- One of two halves that hold a motor controller on top of a drone's arm; this is the half toward -y.
- Datum: x along the arm, z up, zero where the motor's axis meets the tube's axis. The arm is a 50 mm tube whose ends are already fitted with larger parts.
- Controller, about 0.3 kg: its underside lies at z = 47.5 and covers x = -320 to -172, y = ±31. Its 3.5 mm tapping screws on this side come down at x = -194 and -310, y = -37, and need 9 mm of hold.
- Leads leave the tube through a 22 mm hole on top at x = -348 and rise into the controller near x = -253. Their plug, 40 x 21 x 11 mm, is centred on x = -288, y = -5.5, z = 31.
- A hose fitting points down at x = -138, with a 13 mm hexagon neck at z = -31 to -27.5 that must not turn.
- The other half takes screws along y at x = -286 and -241, z = -34.
- Rain, spray, vibration. 80,000 a year.

With both tube ends occupied, nothing can slide on, so the saddle splits lengthwise and closes round the tube. Glass-filled nylon, injection-moulded, gives sleeve, housing and lead hood in one shot.

The sleeve is 3 mm thick and runs from x = -372 to -112. This half stops 0.3 mm short of the middle plane, which leaves the screws room to pull it onto the tube. They pass through 3.8 mm holes here and bite in the other half. Both sit below the tube, and only the controller ties the halves together above it. Tightened without it, they turn the halves about the tube until the lugs meet, which spreads each ear by 0.4 mm and leaves the tube loose. So start them loosely, screw the controller down on both halves, and tighten them last.

Above the tube the walls form a box for the plug, with a lower hood back to the lead hole, which covers the leads. Nine slots pierce the side wall. The half hexagon below keys the hose fitting.

Everything draws along y except the pilot holes in the two ears, which need a slide. The ears are 11 mm deep, enough for the controller's screws.

CAD program (CadQuery, mm):

```python
"""Saddle half A."""

import math
import cadquery as cq

DRAFT = 1
WALL = 2.5
TUBE_D = 50
ESC_X = -246
ESC_Z = 50
ESC_L = 148
ESC_W = 62
ESC_EARS = [(x, y) for x in (52, -64) for y in (37, -37)]
SADDLE_FROM, SADDLE_TO, SADDLE_D, SADDLE_SLOTS = -372, -112, 56, 9
SADDLE_SCREWS = [(-286, -34), (-241, -34)]
ELBOW_X = -138


def tan(a):
    return math.tan(math.radians(a))


def plate(length, width, r):
    return cq.Sketch().rect(length, width).vertices().fillet(r)


def pad(x0, x1, z0, z1, r, start, end, draft=DRAFT):
    """Extrudes a rounded rectangle along -y from start, where it has its true size, to end; it narrows by the draft."""
    return (
        cq.Workplane("XZ", origin=(0, -start, 0))
        .pushPoints([((x0 + x1) / 2, (z0 + z1) / 2)])
        .placeSketch(plate(x1 - x0, z1 - z0, r))
        .extrude(end - start, taper=draft)
    )


SADDLE_TOP = ESC_Z - 2.5
SADDLE_BOSS = 11
SADDLE_SLIT = 0.6
ELBOW_Z = -31
ELBOW_NECK = (13, 3.5)


def saddle_openings():
    """For the tube, the controller's leads with their plug, and the hose elbow."""
    tube = cq.Workplane("YZ", origin=(SADDLE_FROM, 0, 0)).circle(TUBE_D / 2).extrude(SADDLE_TO - SADDLE_FROM)
    leads = cq.Workplane("XZ").center(ESC_X - 27, ESC_Z - 5).rect(74, 10).extrude(18, taper=DRAFT)
    neck_z = ELBOW_Z + ELBOW_NECK[1]
    elbow = cq.Workplane("XY", origin=(ELBOW_X, 0, neck_z)).circle(16.2 / 2).extrude(-20 - neck_z)
    nut = (
        cq.Workplane("XY", origin=(ELBOW_X, 0, ELBOW_Z - 1))
        .polygon(6, (ELBOW_NECK[0] + 0.1) / math.cos(math.radians(30)))
        .extrude(-20 - (ELBOW_Z - 1))
    )
    return [tube, leads, elbow, nut]


def ear_pins():
    return (
        cq.Workplane("YX", origin=(0, 0, SADDLE_TOP))
        .pushPoints([(y, ESC_X + x) for x, y in ESC_EARS if y < 0])
        .circle(3 / 2)
        .extrude(12, taper=0.6)
    )


x0, x1, half = ESC_X - ESC_L / 2 - 2, ESC_X + ESC_L / 2, ESC_W / 2

saddle = (
    cq.Workplane("YZ", origin=(SADDLE_FROM, 0, 0))
    .circle(SADDLE_D / 2)
    .extrude(SADDLE_TO - SADDLE_FROM)
    .union(pad(x0, x1, -3, SADDLE_TOP, 3, 0, half, 0.6))
    .union(pad(SADDLE_FROM + 0.5, x0 + 3, 4, 37, 3, 0, 25, 0.6))
    .union(pad(-297, -230, -40, -26, 3, 0, 5))
    .union(cq.Workplane("XY", origin=(ELBOW_X, 0, ELBOW_Z)).circle(22 / 2).extrude(-23 - ELBOW_Z))
)
for x, _ in ESC_EARS[::2]:
    saddle = saddle.union(
        pad(ESC_X + x - 3.5, ESC_X + x + 3.5, SADDLE_TOP - 11, SADDLE_TOP - 0.05, 1, half - 1, half + 10, 0.6)
    )

for opening in saddle_openings():
    saddle = saddle.cut(opening)
saddle = saddle.cut(pad(x0 + WALL, x1 - WALL, 0, SADDLE_TOP - WALL, 1, 0, half - WALL, 0.6))
saddle = saddle.cut(pad(SADDLE_FROM + 3, x0 + 6, 8, 34.5, 1, 0, 22.5, 0.6))

slots = (
    cq.Workplane("XZ", origin=(0, -(half - 3), 0))
    .pushPoints([(-302 + 10.5 * k, 27) for k in range(SADDLE_SLOTS)])
    .placeSketch(plate(5.5, 28, 1.5))
    .extrude(4)
)
saddle = saddle.cut(slots)

for x, z in SADDLE_SCREWS:
    screw = cq.Solid.makeCone(
        3.8 / 2,
        3.8 / 2 + SADDLE_BOSS * tan(0.6),
        SADDLE_BOSS,
        cq.Vector(x, 0, z),
        cq.Vector(0, -1, 0),
    )
    saddle = saddle.cut(cq.Workplane(obj=screw))

for x, _ in ESC_EARS[::2]:
    saddle = saddle.cut(
        pad(ESC_X + x - 1.5, ESC_X + x + 1.5, SADDLE_TOP - 9, SADDLE_TOP - 3, 1, half - 3, half + 2.5)
    )
saddle = saddle.cut(ear_pins())

other_half = cq.Workplane("XY", origin=(ESC_X, -SADDLE_SLIT / 2, 0)).box(400, 100, 200, centered=(True, False, True))
saddle = saddle.cut(other_half)

result = saddle
```
